Carries a toy vehicle's drive wheel and turns it from a bevel gear. All positions are measured outward from the beam's inner face.

- Bevel gear: from -4.1 to -0.1 mm, with a cross bore for the brick system's axles (4.8 mm over arms 1.8 mm thick).
- Beam: 0 to 7.8 mm. Its round 4.9 mm hole is the bearing, with counterbores 0.8 mm deep at both faces.
- Wheel: cross bore from 8.0 to 15.9 mm. It grips only from 11.6 mm outward.
- Another shaft crosses further in; its surface reaches out to -5.7 mm. The wheel's outer edge, at 23 mm, is the outer limit.
- 160 rpm; up to 40 mN m.
- 31 N across the axle at 16.1 mm when a child presses on the vehicle.
- Dry, ungreased, assembled by hand.
- Yearly need: 40,000.

The axle has to fill the gear, pass the beam and reach the gripping part of the wheel's bore. The brick system's lengths are whole studs less 0.2 mm. Starting at the gear's front, two studs (15.8 mm) end at 11.7 mm, where the grip has barely begun. Three studs (23.8 mm) end at 19.7 mm and fill it, still inside the wheel's edge.

The section is the standard cross, with its tips on a 4.8 mm circle so that they run in the round hole. Bending governs: 31 N acts 9.1 mm from the end of the bearing, past the counterbore. On about 7 mm³ of section modulus that is 40 MPa.

Acetal carries this with about 60 MPa of strength and runs dry in a plastic beam. The inner corners have 0.3 mm radii, and the ends are chamfered to find their bores.

It is moulded lying down, parted through the middle of two arms and gated at one end.

The part in FreeCAD (millimetres):

```python
"""Drive axle, along +x (outward). x = 0 is its inner end, which lies at -4.1 mm from the beam's inner face."""

import math

import FreeCAD as App
import Part
from FreeCAD import Vector

PITCH = 8
JOINT = 0.2  # between neighbouring bricks
AXLE_D, AXLE_ARM, AXLE_ROOT = 4.8, 1.8, 0.3
DRIVE_AXLE_STUDS = 3
AXLE_HEAD_D, AXLE_HEAD_H = 6, 0.8

X_AXIS = Vector(1, 0, 0)


def span(studs):
    return studs * PITCH - JOINT


def cross(across, arm):
    """Section of a cross axle or of its bore."""
    radius, side = across / 2, arm / 2
    tip = math.sqrt(radius**2 - side**2)
    root = side + AXLE_ROOT
    middle = root - AXLE_ROOT * math.sqrt(0.5)
    quarter = [
        Part.Arc(Vector(0, tip, -side), Vector(0, radius, 0), Vector(0, tip, side)).toShape(),
        Part.LineSegment(Vector(0, tip, side), Vector(0, root, side)).toShape(),
        Part.Arc(Vector(0, root, side), Vector(0, middle, middle), Vector(0, side, root)).toShape(),
        Part.LineSegment(Vector(0, side, root), Vector(0, side, tip)).toShape(),
    ]
    edges = [e.rotated(Vector(0, 0, 0), X_AXIS, 90 * i) for i in range(4) for e in quarter]
    return Part.Face(Part.Wire(edges))


studs = DRIVE_AXLE_STUDS
head = False

section, length = cross(AXLE_D + 1, AXLE_ARM), span(studs)
part = Part.makeCylinder(AXLE_D / 2, length, Vector(0, 0, 0), X_AXIS)
part = part.makeChamfer(AXLE_ARM / 4, [e for e in part.Edges if isinstance(e.Curve, Part.Circle)])
# Turn the seam into the gap between two arms, so that it splits no face
part = part.rotated(Vector(0, 0, 0), X_AXIS, 45)
part = part.common(section.extrude(Vector(length, 0, 0)))
if head:
    part = part.fuse(
        Part.makeCylinder(AXLE_HEAD_D / 2, AXLE_HEAD_H, Vector(length - AXLE_HEAD_H, 0, 0), X_AXIS)
    ).removeSplitter()

result = part
Part.show(result)
```
